Each end of a magnet rotor needs a place for balancing weights; 40,000 of these parts a year cover both ends. Heights are measured outward from the end of the rotor core.

- It sits on a 16.04 mm shaft seat, against the core.
- The magnets end there too, between radius 13 and 16 mm, with alternating poles. The part must not short their flux, and they are bonded to it.
- A band 32.3 mm across runs 0.35 mm inside the stator's bore, so nothing may reach past the magnets.
- At the rear, fixed posts with a 29.8 mm bore begin at height 2.5 mm.
- Weights must sit at a known radius, at steps of 45° or finer.
- 3000 rpm, rotor up to about 110 °C.

A steel ring across the magnets' ends would lead flux from pole to pole, so the ring is brass C260. It is flat and simple, which suits stamping from strip. The bore is then finished to 16 mm for a 0.04 mm press on the shaft.

At 31 mm across, the ring covers most of the magnets' end faces for the bond, yet stays 0.5 mm inside their outer radius. Since that is wider than the 29.8 mm posts, its thickness is limited: 1.5 mm leaves 1 mm of running clearance.

Eight 2.5 mm holes at radius 11.8 mm take the weights, one every 45°. A brass plug that fills one hole weighs about 0.06 g and corrects 0.7 g mm. The holes lie well inside the posts' bore, so a longer weight may stand out of the ring.

The model, in build123d:

```python
"""Balance ring."""

from math import cos, radians, sin
from build123d import *

POLES = 8
CORE_BORE = 16
RING_D, RING_T, RING_HOLE, RING_HOLE_R = 31, 1.5, 2.5, 11.8


def polar(r, angle):
    return r * cos(radians(angle)), r * sin(radians(angle))


RING_HOLES = [polar(RING_HOLE_R, k * 360 / POLES) for k in range(POLES)]

with BuildPart() as ring:
    with BuildSketch():
        Circle(RING_D / 2)
        Circle(CORE_BORE / 2, mode=Mode.SUBTRACT)
        with Locations(*RING_HOLES):
            Circle(RING_HOLE / 2, mode=Mode.SUBTRACT)
    extrude(amount=RING_T)

result = ring.part
```
